The turret of a washing robot turns on a vertical spindle through the deck. This housing carries the spindle and keeps spray out of the hull. Heights are from the deck's top.

- Deck: 3 mm stainless, with a hole to suit. Screws may enter only from below.
- Spindle: 40 mm at its bearings, 48 mm at its seal, which sits on top.
- The turret's base covers the housing with a recess of 114 mm diameter, whose roof is 10.2 above the deck.
- A 3 mm motor plate hangs at −39. Two 5 mm dowels locate it at 38 mm radius, 25° either side of straight ahead. They also act as end stops against 15 N m.
- Loads: 50 N sideways at 132 above the deck; 800 N upward, 65 off the axis, when the robot is lifted.
- IP65, in direct spray. Yearly need: 200.

Bearing bore, seal bore and flange must share one axis, so the housing is turned from 304 bar.

Two 6008 bearings sit side by side in a 68 mm bore, 30 mm deep, and go in from below against a 4.5 mm shoulder. Lifting loads them most: 800 N at 65 mm makes 52 N m, or 3.5 kN on each at 15 mm spacing. The most loaded of the six M4 screws in the flange sees about 500 N.

A 48 × 62 × 8 lip seal fills the top. The flange is 110 mm wide and 9 mm high, so the turret's base turns free over it. Its outer edge stands 1.6 mm off the deck and squeezes a 2 mm O-ring by 20%, while the inner part rests metal to metal. The M4 threads end blind below the flange's top.

The body is 84 mm across. Its 8 mm wall has just enough room for the motor plate's four M4 threads and the two dowels.

The model, in CadQuery:

```python
"""Pan housing."""

import math
import cadquery as cq

PITCH = {2: 0.4, 3: 0.5, 4: 0.7, 5: 0.8, 8: 1.25, 10: 1.5}  # metric coarse threads
B6008 = (40, 68, 15)
PAN_SEAL = (48, 62, 8)
POINT = 140
PAN_BODY, PAN_FLANGE, PAN_FLANGE_T, PAN_DROP, PAN_RING = 84, 110, 9, 39, 104
PAN_PCD = 94
PLATE_PCD = 76
STOP_SPREAD = 25
PLATE_DOWEL, PLATE_DOWEL_IN = (5, 16), 7


def polar(r, angle, centre=(0, 0)):
    return centre[0] + r * math.cos(math.radians(angle)), centre[1] + r * math.sin(math.radians(angle))


def circle_of(d, count, start=0, centre=(0, 0)):
    return [polar(d / 2, start + 360 * k / count, centre) for k in range(count)]


def bearing_to(a, b):
    return math.degrees(math.atan2(b[1] - a[1], b[0] - a[0]))


def corners(profile):
    """A turned profile, (diameter, z) or (diameter, z, chamfer) at each corner, as (radius, z) points."""
    plain, points = [(c[0] / 2, c[1]) for c in profile], []
    for k, corner in enumerate(profile):
        if len(corner) == 2:
            points.append(plain[k])
        else:
            points += [polar(corner[2], bearing_to(plain[k], plain[(k + step) % len(plain)]), plain[k]) for step in (-1, 1)]
    return points


def turned(profile):
    return cq.Workplane("XZ").polyline(corners(profile)).close().revolve(360, (0, 0, 0), (0, 1, 0))


def point_of(d):
    return d / 2 / math.tan(math.radians(POINT / 2))


def core(d):
    """The tap drill."""
    return round(d - PITCH[d] + 0.001, 1)


def drilled(d, depth):
    """A blind hole, from z = 0 up."""
    return turned([(0, 0), (d, 0), (d, depth), (0, depth + point_of(d))])


def tap_room(d, depth):
    """How deep the drill goes under a thread."""
    return depth + 1.6 * PITCH[d]


def tapped(d, depth):
    """A blind tapped hole, from z = 0 up."""
    small, deep = core(d), tap_room(d, depth)
    return turned([(0, 0), (d, 0), (d, depth), (small, depth), (small, deep), (0, deep + point_of(small))])


def at_spots(hole, spots, z):
    """The hole repeated at each spot, starting at height z."""
    return cq.Workplane("XY", origin=(0, 0, z)).pushPoints(spots).eachpoint(lambda loc: hole.val().moved(loc), True)


TAP = {3: 6, 4: 6.1, 8: 16.5}  # usual depth of blind threads
PAN_SCREWS = circle_of(PAN_PCD, 6)
PAN_SHOULDER = 2 * B6008[2] - PAN_DROP
PLATE_SCREWS, PLATE_DOWELS = circle_of(PLATE_PCD, 4, 45), [polar(PLATE_PCD / 2, side * STOP_SPREAD - 90) for side in (1, -1)]
PAN_HOUSING = [(B6008[1], -PAN_DROP, 0.5), (PAN_BODY, -PAN_DROP, 0.8), (PAN_BODY, 0), (PAN_RING, 0), (PAN_RING, 1.6), (PAN_FLANGE, 1.6), (PAN_FLANGE, PAN_FLANGE_T, 0.5),
               (PAN_SEAL[1], PAN_FLANGE_T, 0.6), (PAN_SEAL[1], PAN_FLANGE_T - PAN_SEAL[2]), (59, PAN_FLANGE_T - PAN_SEAL[2]), (59, PAN_SHOULDER), (B6008[1], PAN_SHOULDER)]

screw_hole = tapped(4, TAP[4])
dowel_hole = drilled(PLATE_DOWEL[0], PLATE_DOWEL_IN)

result = (
    turned(PAN_HOUSING)
    .cut(at_spots(screw_hole, PAN_SCREWS, 0))
    .cut(at_spots(screw_hole, PLATE_SCREWS, -PAN_DROP))
    .cut(at_spots(dowel_hole, PLATE_DOWELS, -PAN_DROP))
)
```
